The motor that tilts a robot's wrist drives an idler through this gear. When a motor is changed, the gear goes in and out with it, through the motor's own 80 mm pilot bore.

Datum is the end of the motor shaft, positive outward. The shaft is 18.98 mm across, with a 6 × 6 × 18 mm key, which stands 3 mm proud, centred at −11 mm and an M6 thread in its end. The idler has module 2, 84 teeth, 20° and no profile shift. Its axis is 120 mm away, and its teeth reach from −4 to +13 mm. A lid lies at +16 mm. On the motor side, stay outside −30 mm.

The motor gives 7.5 Nm for long and 19.5 Nm at peak, both ways, at up to 4,100 rpm in oil. The gear must not creep off. Teeth can't be ground in our shop. Plan for 1,500 a year.

At 120 mm between axes the idler leaves 2 × 120 / 2 − 84 = 36 teeth. The tips then measure 76 mm, which pass the 80 mm bore with 2 mm all round.

Most of the idler's face lies beyond the shaft's end, so the teeth have to overhang. They run from −6 to +14 mm, 20 mm wide, and cover the idler with at least 1 mm at each side. A 36 mm hub reaches back to −24 mm, which gives the bore a 24 mm grip on the shaft.

Inside, a 4 mm lip with a 13 mm hole stops on the shaft's end. An M6 screw with a large washer clamps that lip from a 20 mm pocket, so nothing stands out towards the lid.

The steel is 16MnCr5, hobbed, case-hardened and ground in the bore to 18.95 mm, a press of 0.03 mm. The keyway is broached right through. The flanks stay unground, with 0.08 mm of play cut in.

The model, in build123d:

```python
"""Axis 5 pinion. z = 0 is the face of the motor's flange; the shaft ends at z = -50, the brief's datum, and outward is -z."""

import math
from collections import namedtuple
from functools import cache
from build123d import *

EDGE = 0.5  # lead-in chamfer
PLAN = Plane.XY  # sketch x, y; depth z
CUT = Mode.SUBTRACT


def polar(radius, angle, at=(0, 0)):
    return at[0] + radius * math.cos(math.radians(angle)), at[1] + radius * math.sin(math.radians(angle))


def outline(points):
    """The face inside corners (x, y) or (x, y, radius)."""
    corners = [Vector(p[0], p[1]) for p in points]
    arcs = []
    for k, corner in enumerate(corners):
        if len(points[k]) == 2:
            arcs.append([corner])
            continue
        back, on = ((corners[j % len(corners)] - corner).normalized() for j in (k - 1, k + 1))
        half, r = math.radians(back.get_angle(on)) / 2, points[k][2]
        leg = r / math.tan(half)
        arcs.append([corner + back * leg, corner + (back + on).normalized() * (r / math.sin(half) - r), corner + on * leg])
    edges = []
    for arc, following in zip(arcs, arcs[1:] + arcs[:1]):
        if len(arc) == 3:
            edges.append(Edge.make_three_point_arc(*arc))
        edges.append(Edge.make_line(arc[-1], following[0]))
    return Face(Wire(edges))


def prism(plane, face, z0, z1, mode=Mode.ADD):
    extrude(plane.offset(z0) * face, amount=z1 - z0, dir=plane.z_dir, mode=mode)


def turned(plane, points, mode=Mode.ADD, arc=360):
    """Revolves corners (r, z) about the plane's normal."""
    upright = Plane(plane.origin, x_dir=plane.x_dir, z_dir=-plane.y_dir)
    revolve(upright * outline(points), Axis(plane.origin, plane.z_dir), arc, mode=mode)


Round = namedtuple("Round", "outside bore lead", defaults=((), None))
LEAD_ANGLE = 20  # DIN 3760


def steps(sizes, side, square=(), lead=None):
    """Corners (r, z) of a stepped outside (side 1) or bore (side -1), with a chamfer on each edge that stands out, but at the places that stay square."""
    places, diameters, points = sizes[::2], sizes[1::2], []
    for k, d in enumerate(diameters):
        for z, j, way in ((places[k], k - 1, 1), (places[k + 1], k + 1, -1)):
            stands_out = d > 0 and z not in square and (not 0 <= j < len(diameters) or side * (d - diameters[j]) > 2 * EDGE)
            depth, length = (lead[1], lead[1] / math.tan(math.radians(LEAD_ANGLE))) if lead and z == lead[0] else (EDGE, EDGE)
            points += [(d / 2 - side * depth, z), (d / 2, z + way * length)][::way] if stands_out else [(d / 2, z)]
    return points


def stepped(shape, square=()):
    bore = shape.bore or (shape.outside[0], 0, shape.outside[-1])
    turned(PLAN, steps(shape.outside, 1, square, shape.lead) + steps(bore, -1)[::-1])


Gear = namedtuple("Gear", "module teeth shift backlash", defaults=(0, 0.08))


def tip(gear):
    return gear.module * (gear.teeth + 2 + 2 * gear.shift)


def gap_angle(gear, r):
    """Half the angle of the gap that the hob leaves at radius r."""
    pitch, slope = gear.module * gear.teeth / 2, math.tan(math.radians(20))
    root = pitch + gear.module * (gear.shift - 1.25)
    reach = math.acos(min(root / r, 1))
    turns = [reach * k / 40 for k in range(-40, 41)]
    flank = lambda x: math.pi * gear.module / 4 + gear.backlash / 2 + (x - pitch - gear.shift * gear.module) * slope
    return math.degrees(max(t + (flank(r * math.cos(t)) - r * math.sin(t)) / pitch for t in turns))


def toothed(gear):
    """The gear's outline."""
    root = tip(gear) / 2 - 2.25 * gear.module
    flank = [(r, gap_angle(gear, r)) for r in (root + gear.module * f for f in (0, 0.06, 0.2, 0.45, 0.8, 1.3, 1.8, 2.25))]
    edges = []
    for k in range(gear.teeth):
        middle, following = 360 * k / gear.teeth, 360 * (k + 1) / gear.teeth
        down, up = [polar(r, middle - a) for r, a in flank[::-1]], [polar(r, middle + a) for r, a in flank]
        edges += [Edge.make_spline(down), Edge.make_line(down[-1], up[0]), Edge.make_spline(up)]
        edges.append(Edge.make_three_point_arc(up[-1], polar(tip(gear) / 2, (middle + following) / 2), polar(tip(gear) / 2, following - flank[-1][1])))
    return Face(Wire(edges))


def face_of(shape, gear):
    """Where the teeth start and end on a round piece."""
    k = 2 * shape.outside[1::2].index(tip(gear))
    return shape.outside[k], shape.outside[k + 2]


def geared(shape, gear):
    """A round piece with teeth on the step that has the gear's tip diameter."""
    prism(PLAN, toothed(gear), *face_of(shape, gear))
    if len(shape.outside) > 3:
        stepped(Round([size - 6 * gear.module if k % 2 and size == tip(gear) else size for k, size in enumerate(shape.outside)], lead=shape.lead), square=face_of(shape, gear))
    if shape.bore:
        turned(PLAN, [(0, shape.bore[0]), *steps(shape.bore, -1), (0, shape.bore[-1])], CUT)


def block(x0, x1, y0, y1, z0, z1, mode=Mode.ADD):
    add(Solid.make_box(x1 - x0, y1 - y0, z1 - z0, Plane((x0, y0, z0))), mode=mode)


KEY_OVER = 3.3  # depth of the keyway in the hub: the key stands 3 proud, with 0.3 of room over it


def keyway(bore, width, z0, z1):
    block(0, bore / 2 + KEY_OVER, -width / 2, width / 2, z0, z1, CUT)


Motor = namedtuple("Motor", "name side circle bolt pilot o_ring flange body end bore stator rotor shield brake bearing shaft reach key end_screw tie tie_circle window plug torque amps")
SMALL = Motor("Small", side=108, circle=128, bolt=8, pilot=80, o_ring=93, flange=16, body=151, end=196, bore=90, stator=(25, 113), rotor=58, shield=116, brake=26,
              bearing="6004", shaft=19, reach=50, key=(6, 6, 18), end_screw=6, tie=4, tie_circle=104, window=26, plug=17, torque=7.5, amps=5.2)
PINION_LIP = 4  # a pinion is pressed on until this lip meets the shaft's end, and an end screw holds it there


def keyed_gear(shape, gear, key):
    z0, z1 = shape.outside[0], shape.outside[-1]
    geared(shape, gear)
    keyway(round(shape.bore[-2]), key[0], z0, z1)


PINION_5 = Gear(2, 36)
PINION_5_SHAPE = Round((-64, tip(PINION_5), -44, 36, -26), (-64, 20, -SMALL.reach - PINION_LIP, 13, -SMALL.reach, SMALL.shaft - 0.05, -26))


@cache
def make_pinion_5():
    with BuildPart() as pinion:
        keyed_gear(PINION_5_SHAPE, PINION_5, SMALL.key)
    return pinion.part


result = make_pinion_5()
```
